Two folding propeller blades are joined to a drone's motor by this hub, which sits on a 6 mm shaft with a flat, between the motor's face and a nut 15 mm behind it. Each blade has a root 8 mm wide and 9 mm thick, its end rounded about the pin and its edges rounded to a 2.2 mm radius, on a 3 mm pin, 23 mm from the shaft's axis and 9 mm behind the motor's face; it must swing from trailing rearward to standing square to the shaft, and stop there. At 8,000 rpm each blade pulls outward with about 500 N, the motor's peak torque is 0.9 N m, and 100 hubs are made a year.

Each 500 N pull has to pass from a 3 mm pin into the hub, close to a slot in which the blade swings. A solid bar of aluminium 6061-T6, 60 × 15 × 14 mm, milled in three set-ups and anodised, does this with little mass.

The slots are 8.2 mm wide for the 8 mm roots and leave cheeks of 2.9 mm above and below. The pin's bearing pressure is 500 / (2 × 2.9 × 3) = 29 MPa. Beyond the pin's hole 5.4 mm of metal remains.

A 4.4 mm web closes each slot at the front. The 9 mm root passes it with 0.1 mm to spare and comes to rest on it when the blade stands square, so no separate stop is needed. The slots are open to the rear for folding.

The bore is 6.02 mm, for a close fit on the shaft. An M3 set screw on the shaft's flat, with the nut's clamping, carries the torque.

The model, in FreeCAD:

```python
"""Yoke. Forks for the two blades; an open blade bears on the web in front of its fork."""

import FreeCAD as App
import Part
from FreeCAD import Vector

SIDES = (1, -1)  # right, left
YOKE, YOKE_WEB, YOKE_BORE, BLADE_PIN_X, BLADE_PIN_Y, BLADE_PIN_HOLE, BLADE_ROOT = (60, 15, 14), 4.4, 6.02, 23, 9, 3.2, (9, 8)


def rod(d, start, end):
    """A round pin from one point to another."""
    run = Vector(*end) - Vector(*start)
    return Part.makeCylinder(d / 2, run.Length, Vector(*start), run)


def fork(side):
    """The gap for a blade's root, run out past the yoke's end."""
    xs = sorted((side * (BLADE_PIN_X - BLADE_ROOT[0] / 2 - 0.1), side * (YOKE[0] / 2 + 8)))
    half = BLADE_ROOT[1] / 2 + 0.1
    gap = Part.makeBox(xs[1] - xs[0], deep, 2 * half, Vector(xs[0], -YOKE_WEB - deep, -half))
    along_y = [e for e in gap.Edges if abs(e.CenterOfMass.y + YOKE_WEB + deep / 2) < 1e-3]
    return gap.makeFillet(2.1, along_y)


long, deep, high = YOKE
yoke = Part.makeBox(long, deep, high, Vector(-long / 2, -deep, -high / 2))
for y, radius in ((0, 2), (-deep, 5)):
    corners = [e for e in yoke.Edges if abs(e.CenterOfMass.z) < 1e-3 and abs(e.CenterOfMass.y - y) < 1e-3]
    yoke = yoke.makeFillet(radius, corners)
for side in SIDES:
    x = side * BLADE_PIN_X
    yoke = yoke.cut(rod(BLADE_PIN_HOLE, (x, -BLADE_PIN_Y, -high), (x, -BLADE_PIN_Y, high)))
    yoke = yoke.cut(fork(side))
yoke = yoke.cut(rod(YOKE_BORE, (0, 1, 0), (0, -deep - 1, 0)))
yoke = yoke.cut(rod(3, (0, -deep / 2, 0), (0, -deep / 2, high)))

result = yoke
Part.show(result)
```
